At both ends of a 100 mm slide, a fixed M3 stop screw has to meet something solid on the moving saddle. That something is this part, one per machine and 60 a year. Measure from the saddle's left end face inward and from its underside up. The screws strike along the travel, 7 mm inward and 16.5 mm below the underside. The saddle offers a slot in its end, 14.2 mm wide, 10.5 mm deep and open up to 22 mm, whose flanks start 4 mm up over the outer 7 mm, with 2.1 mm corner radii and two M3 threads in its floor, 6.5 mm apart and 8 mm up. The bed lies 24 mm below the underside, and guide blocks begin 13 mm inward. A stalled motor hits the stop with 1,000 N from either side.

Two M3 screws shouldn't take a 1,000 N blow in shear, so the slot does. The dog is 14 mm wide and has 0.2 mm of play, less than its screws have in their 3.4 mm holes; the slot's flank therefore meets it first.

It is milled from 6061 and anodised. It hangs 21 mm below the saddle, which covers the stop screws with 3 mm to spare and clears the bed by 3 mm. The upper end fills the slot almost to the top, so the flanks also resist tipping. The inner edges have 2.2 mm bevels where the slot has its corner radii of 2.1 mm. Bevels of 1.5 mm would be too small: their edges would meet the curves 0.06 mm before a centred dog reached the slot's floor, and 0.6 mm before a dog that lies against a flank did. The flat that the stop screws strike ends 8.3 mm inward, and still takes an M3 screw's chamfered end, which reaches about 8.2 mm.

Where the flanks hold its full depth, 4 mm up, the section is 13.5 x 14 mm. The stress there is 1,000 × 20.5 / (13.5 × 14² / 6) = 46 MPa, bevels ignored. The weakest section lies 8 mm up, where the two screw holes and 2.2 mm bevels leave a section modulus of 262 mm³. Even if the flanks took nothing below the holes, the stress there would be 1,000 × 24.5 / 262 = 94 MPa, about a third of this alloy's yield strength of some 275 MPa.

The part in CadQuery (millimetres):

```python
"""Stop dog. It is let into the saddle's end, whose slot takes the stalled motor's 1000 N; the screws only keep it there."""

import cadquery as cq

CLEARANCE = {2: 2.4, 2.5: 2.9, 3: 3.4, 4: 4.5, 5: 5.5, 6: 6.6}

DOG_W = 14
DOG_T = 3
DOG_REACH = 10.5
DOG_BEVEL = 2.2  # clears the slot's corner radii of 2.1
DOG_SCREWS = [(-3.25, 8), (3.25, 8)]

tongue, top, bottom = 21.5, 12, -21
dog = (
    cq.Workplane("XZ")
    .polyline([(-DOG_T, bottom), (DOG_REACH, bottom), (DOG_REACH, tongue), (0, tongue), (0, top), (-DOG_T, top)])
    .close()
    .extrude(DOG_W / 2, both=True)
    .edges("|Z and >X")
    .chamfer(DOG_BEVEL)
)
screw_holes = (
    cq.Workplane("YZ", origin=(-DOG_T, 0, 0))
    .pushPoints(DOG_SCREWS)
    .circle(CLEARANCE[3] / 2)
    .extrude(DOG_T + DOG_REACH)
)

result = dog.cut(screw_holes)
```
